The mast of a pallet wrapper consists of two hollow columns side by side, with a film lift running in the slot between them. This part closes the top.

- Each column measures 203.2 x 279.4 mm outside, with a 3.2 mm wall and 6.4 mm outer corner radii. The slot between them is 60 mm wide.
- It must keep the columns' upper ends at that distance and shut out dust and dropped screws from both columns and the slot.
- The film lift ends 20 mm below the column tops.
- Nothing may stand out past the columns' outer faces, where guard parts and cables pass.
- No load rests on it beyond a hand or a tool.
- Six a year, for indoor use.

One flat plate does all of it: a cover over both tubes and the slot, and a tie between their ends. Two separate lids would leave the slot open.

Its outline is that of the mast, 2 x 203.2 + 60 = 466.4 mm by 279.4 mm, so it ends flush with the outer faces. The corners have a 6 mm radius, close to that of the tubes.

With no real load, 3.04 mm S235 sheet is thick enough, and it matches the 3.2 mm column wall, so both heat alike when they are welded along the edge. The film lift stays 20 mm below, so the underside can be plain.

It is laser-cut and has no holes or bends.

CAD program (CadQuery, mm):

```python
"""Wrapper cap."""

import cadquery as cq

THIN = 3.04
WRAP_COLUMN_W = 203.2
WRAP_COLUMN_H = 279.4

WRAP_SLOT = 60

thickness = THIN
corner = 6

result = (
    cq.Workplane("XY")
    .rect(2 * WRAP_COLUMN_W + WRAP_SLOT, WRAP_COLUMN_H)
    .extrude(thickness)
    .edges("|Z")
    .fillet(corner)
)
```
